Two brackets hang a steering rack's aluminium housing from a round steel axle beam of 48 mm diameter. The datum is the M10 tapped hole in the flat top of a housing lug. Seen along the beam, the beam's axis lies 123 mm behind the hole and 9.5 mm below the lug's face. The two lugs are 98 mm apart along the beam. The rack works parallel to the beam, 46 mm below the lug faces, with up to 4.3 kN in either direction. The drag link meets this force at a ball that hangs under the rack's end, 76 mm below the lug faces. A socket must reach the bolt from above, and the housing must come off for repair. The place is open to road spray. With two on each vehicle, the need is 400 a year.

The drag link's force acts 76 mm below the lugs, so it lifts one and presses the other: 4.3 × 76 / 98 = 3.3 kN each. That bends the bracket most where it meets the beam, about 100 mm from the bolt, with some 330 N·m.

A flat strap would be weak there, so I fold a U from 4 mm S235. Its cheeks rise from 26 mm at the front to 40 mm at the beam, where the section has about 2,900 mm³ and the stress is near 115 MPa. The sideways push adds about 40, and the sum of 155 stays under the steel's yield of 235.

The web lies on the lug and has an 11 mm hole for the bolt. The cheeks stand 32 mm apart, which leaves room for a socket on the 16 mm head. At the rear they are cut to the beam's curve and ride on it, while the web's end butts against it. Both edges are welded, and the bolt alone releases the housing.

CAD program (CadQuery, mm):

```python
"""Rack bracket."""

import math
import cadquery as cq

PLATE_T = 4
BEAM_D = 48
BEAM_Z = 243
RACK_AT = (40, -125, 273)
RACK_TILT = 30
LUG_TOP = 46
RACK_BRACKET_GAP = 32

# the beam's centre in the tilted rack's frame, measured from the lug's top
tilt = math.radians(RACK_TILT)
dy, dz = -RACK_AT[1], BEAM_Z - RACK_AT[2]
beam_y = dy * math.cos(tilt) - dz * math.sin(tilt)
beam_z = dy * math.sin(tilt) + dz * math.cos(tilt) - LUG_TOP
end = beam_y - math.sqrt((BEAM_D / 2) ** 2 - beam_z ** 2) - 0.2

width = RACK_BRACKET_GAP + 2 * PLATE_T

# side outline across the full width, with the outer bends
bracket = (
    cq.Workplane("YZ")
    .polyline([(-14, 0), (end, 0), (end, 10), (beam_y + 18, 10), (beam_y + 18, 22), (beam_y - 24, 40), (-14, 26)])
    .close()
    .extrude(width / 2, both=True)
    .faces("<Z")
    .edges("|Y")
    .fillet(2 * PLATE_T)
)

# space between the cheeks, with the inner bends
gap = (
    cq.Workplane("XY", origin=(0, 0, PLATE_T))
    .box(RACK_BRACKET_GAP, 400, 60, centered=(True, True, False))
    .faces("<Z")
    .edges("|Y")
    .fillet(PLATE_T)
)

beam = cq.Workplane("YZ").moveTo(beam_y, beam_z).circle(BEAM_D / 2).extrude(width, both=True)
bolt_hole = cq.Workplane("XY").circle(5.5).extrude(10, both=True)

result = bracket.cut(gap).cut(beam).cut(bolt_hole)
```
